Two 3 mm motor leads pass through a robot wrist joint whose hollow input shaft spins at up to 5,300 rpm, and this part keeps them from touching it. It belongs to the slowly turning wrist, in a 29 mm hole through a floor 5.5 mm thick. Measured from the floor's inner face, the shaft starts at 4.5 mm with a 21 mm bore, and a belt pulley with a 19 mm bore spans 56 to 69 mm. Eight screw heads round the hole leave a 39 mm circle free on that inner face. Twenty a year.

A thin tube has to pass the pulley's 19 mm bore without touching. At 18 mm outside it keeps 0.5 mm all round there and 1.5 mm in the shaft. A 1.5 mm wall leaves a 15 mm bore, ample for both leads and their plugless ends.

The tube runs 73 mm from the floor's inner face and so ends 4 mm past the pulley. The leads are covered all the way through the shaft and the pulley. Just past it, though, they turn aside across the pulley's spinning face, and a flush mouth, at 69 mm, would let them rub there. The belt cover's inside, 91 mm from the floor's inner face, still leaves the leads 18 mm to turn in.

A head 28.95 mm across centres it in the 29 mm hole, where it is bonded. The head is only 3.5 mm long and stops 1 mm short of the shaft's end. A 33 mm collar, 1.5 mm thick, sets the depth and stays inside the screw heads.

It is turned from 6061-T6 bar in one chucking, so head and tube run true to each other. Tumbling rounds both mouths for the cables.

CAD program (FreeCAD, mm):

```python
"""Wrist sleeve."""

import FreeCAD as App
import Part
from FreeCAD import Vector

FIT = 0.05
HOLLOW_20_SHAFT = 26  # input shaft of a hollow reducer

# keeps the cables off that fast shaft
d = 18
bore = 15
head_d = HOLLOW_20_SHAFT + 3
grip = 3.5
collar = 33
length = 73  # its mouth stands 4 past the pulley, where the leads turn aside
SLEEVE_COLLAR = 1.5


def turned(*points):
    """Revolves a profile of (radius, z) about z."""
    corners = [Vector(r, 0, z) for r, z in points]
    profile = Part.Face(Part.makePolygon(corners + corners[:1]))
    return profile.revolve(Vector(0, 0, 0), Vector(0, 0, 1), 360)


tube, head = d / 2, (head_d - FIT) / 2

sleeve = turned(
    (tube - 0.4, -length),
    (tube, 0.4 - length),
    (tube, -grip),
    (head - 0.4, -grip),
    (head, 0.4 - grip),
    (head, 0),
    (collar / 2, 0),
    (collar / 2, SLEEVE_COLLAR),
    (bore / 2, SLEEVE_COLLAR),
    (bore / 2, -length),
)

result = sleeve
Part.show(result)
```
